- A link in lazy tongs that keep eight sliding carriers evenly spaced, at any pitch from 9 to 14.2 mm. We need 24,000 a year.
- At its middle it turns on a carrier's 3.98 mm stem and rests on the carrier's shoulder.
- Pivots shared with the crossing links lie 8.5 mm to each side of the stem. Each is a rivet whose 1.7 mm tail stays fast in this link.
- The crossing links' layer begins 0.85 mm above the shoulder.
- The links of neighbouring carriers lie parallel in the same layer and must never touch.
- A finger pushes the front carrier with up to 6 N. If the far end sticks, three crossings add up to 3 × 6 N × 7.2 mm = 130 N·mm of bending at the stem.
- Play in the pivots adds up along the row. They are greased, inside a closed body.

Neighbouring links limit the width. At 14.2 mm pitch they lie 33° off the row, so their centre lines are 14.2 × sin 33.4° = 7.8 mm apart; at 9 mm pitch, 9 × sin 58° = 7.6 mm. A width of 6.6 mm leaves at least 1 mm between them, and 1.3 mm of metal on each side of the stem.

The layer is 0.85 mm high, so the link is 0.8 mm thick. Metal that thin is still ample: at the stem hole the section modulus is 4.5 mm³, and 130 / 4.5 = 29 MPa.

The stem hole is 4 mm, which leaves 0.02 mm of play. The end holes are 1.7 mm, to suit the rivets' tails.

At 24,000 a year, a flat link with round ends suits stamping from stainless strip. All three holes are made at one station, so their spacing repeats from link to link. The stem hole is punched at 3.9 mm and then reamed to 4 mm, as punching alone doesn't hold 0.02 mm of play. Tumbling takes off the burrs that would scrape the layer above.

The model, in CadQuery:

```python
"""Lower link."""

import cadquery as cq

STEM = 4
ARM = 8.5
LINK_W = 6.6
LINK_T = 0.8
RIVET_TAIL = 1.7  # lower links hold the rivets' tails


lower_link = (
    cq.Workplane("XY")
    .slot2D(2 * ARM + LINK_W, LINK_W, angle=90)
    .extrude(LINK_T)
    .faces(">Z")
    .workplane(origin=(0, 0, LINK_T))
    .hole(STEM)
    .pushPoints([(0, ARM), (0, -ARM)])
    .hole(RIVET_TAIL)
)

result = lower_link
```
